- Needed: the last pinion in the drive that tilts a robot's wrist, 1,500 a year.
- Datum: the tilt axis. The shaft's axis crosses it at 90°, and distances run along the shaft.
- It drives a straight bevel wheel of 54 teeth, module 2.5, pressure angle 25°, at 5.4:1. The wheel's teeth lie 44.5 to 67.5 mm from the tilt axis. They have a profile shift of -0.3 module and are a further 0.1 module thinner, which leaves room for thicker teeth on the pinion.
- Bearings in the housing: needle bearing for a 30 mm shaft at 73 to 93, without an inner ring; double-row ball bearing, bore 17, at 112.5 to 130, with a 0.5 mm shim before it.
- A spur gear of 17 mm bore sits at 130 to 172.
- The finished shaft enters from the gear end, through the needle bearing.
- Wheel torque: 210 Nm rated, 450 peak.
- It runs in oil.

At 5.4:1 the pinion has 10 teeth and carries 210 / 5.4 = 39 Nm. So small a pinion has no room for a bore, so teeth and shaft are one piece, turned from 16MnCr5 with milled teeth.

It must pass the needle bearing, so the teeth are cut off at 29.6 mm diameter, under the 30 of the raceway. They run out toward the raceway with no neck, which would be the weakest place. Teeth and raceway are case-hardened, because the needles run on the shaft itself.

The tooth force is 210 / 0.056 = 3.75 kN, or 4.1 with the sideways push of the 25° flanks. It acts 27 mm outside the needles, which carry about 7 kN. Behind them the shaft steps to 24, a shoulder for the shim, then to 17.01 for a press fit in bearing and gear. A 5 mm key, 28 long, secures the gear, and an M6 thread in the end takes a screw to hold the stack. At the key seat about 14 mm of shaft remains: 72 MPa of shear.

The part in CadQuery (millimetres):

```python
"""Pinion shaft."""

import math
import cadquery as cq

LEAD_IN = 0.5
BACKLASH = 0.02  # off each tooth
GEAR_FLOOR, INPUT_LENGTH = 130, 42
PINION_NEEDLES = 73
SHIM = 0.5

# Straight bevel teeth, square to their mate's, with a gap toward +x. The cones' apex is the origin.
MODULE, TEETH, MATE, WIDTH = 2.5, 10, 54, 23
SHIFT = 0.3
PRESSURE_ANGLE = math.radians(25)
THICKER = 0.1  # in modules, at the cost of the mate's teeth
LENGTH = MODULE * math.hypot(TEETH, MATE) / 2


def cone(rise):
    """The half angle of the cone that stands so many modules over the pitch cone."""
    return math.atan2(TEETH, MATE) + math.atan(rise * MODULE / LENGTH)


TIP, ROOT = cone(0.9 + SHIFT), cone(SHIFT - 1.05)


def half_gap(c):
    """Half the angle of a gap about z, on a cone."""
    base = math.asin(math.sin(cone(0)) * math.cos(PRESSURE_ANGLE))

    def involute(c):
        return math.acos(math.cos(c) / math.cos(base)) / math.sin(base) - math.acos(math.tan(base) / math.tan(c)) if c > base else 0

    return (math.pi / 2 - 2 * SHIFT * math.tan(PRESSURE_ANGLE) - THICKER + BACKLASH / MODULE) / TEETH + involute(c) - involute(cone(0))


def section(distance):
    """The outline of a gap at a distance from the apex along z."""
    deep = TIP - ROOT
    cones = [ROOT + deep * k / 7.8 for k in range(9)]

    def point(c, side):
        r, a = distance * math.tan(c), side * half_gap(c)
        return r * math.cos(a), r * math.sin(a)

    left, over, right = [point(c, -1) for c in cones], point(TIP + deep, 0), [point(c, 1) for c in cones[::-1]]
    return (
        cq.Workplane("XY", origin=(0, 0, distance))
        .spline(left)
        .lineTo(*over)
        .lineTo(*right[0])
        .spline(right[1:], includeCurrent=True)
        .close()
        .val()
    )


# The teeth run out just before the raceway of the needle bearing, with no neck.
toe = MODULE * MATE / 2 - WIDTH
tip_radius = 14.8
gear_seat = GEAR_FLOOR - 17.5 - SHIM
rear = GEAR_FLOOR + INPUT_LENGTH - 0.3
shaft_radius = 17.01 / 2

part = (
    cq.Workplane("XZ")
    .polyline([
        (0, toe),
        (round(toe * math.tan(TIP), 2), toe),
        (tip_radius, round(tip_radius / math.tan(TIP), 1)),
        (tip_radius, PINION_NEEDLES - 2),
        (15, PINION_NEEDLES - 1),
        (15, PINION_NEEDLES + 22 - LEAD_IN),
        (15 - LEAD_IN, PINION_NEEDLES + 22),
        (12, PINION_NEEDLES + 22),
        (12, gear_seat - LEAD_IN),
        (12 - LEAD_IN, gear_seat),
        (shaft_radius, gear_seat),
        (shaft_radius, rear - LEAD_IN),
        (shaft_radius - LEAD_IN, rear),
        (0, rear),
    ])
    .close()
    .revolve(360, (0, 0, 0), (0, 1, 0))
)

# key seat: DIN 6885 A, toward +x
key_d, key_start, key_length = 17, GEAR_FLOOR + 8, 28
key_width, key_depth = 5, 3
key_seat = (
    cq.Workplane("YZ", origin=(key_d / 2 - key_depth, 0, key_start + key_length / 2))
    .slot2D(key_length, key_width, 90)
    .extrude(key_depth + 0.5)
)
part = part.cut(key_seat)

# end screw: M6, with the drill that goes first
thread_d, thread_depth = 6, 15
drill_d, drill_depth = 5, 17
drill_point = drill_d / 2 / math.tan(math.radians(59))
end_thread = (
    cq.Workplane("XZ", origin=(0, 0, rear))
    .polyline([
        (0, -drill_depth - drill_point),
        (drill_d / 2, -drill_depth),
        (drill_d / 2, -thread_depth),
        (thread_d / 2, -thread_depth),
        (thread_d / 2, 0),
        (0, 0),
    ])
    .close()
    .revolve(360, (0, 0, 0), (0, 1, 0))
)
part = part.cut(end_thread)

# teeth
gap = cq.Workplane(obj=cq.Solid.makeLoft([section(LENGTH - WIDTH - 1.6), section(LENGTH + 1)], True))
for k in range(TEETH):
    part = part.cut(gap.rotate((0, 0, 0), (0, 0, 1), 360 / TEETH * k))

result = part
```
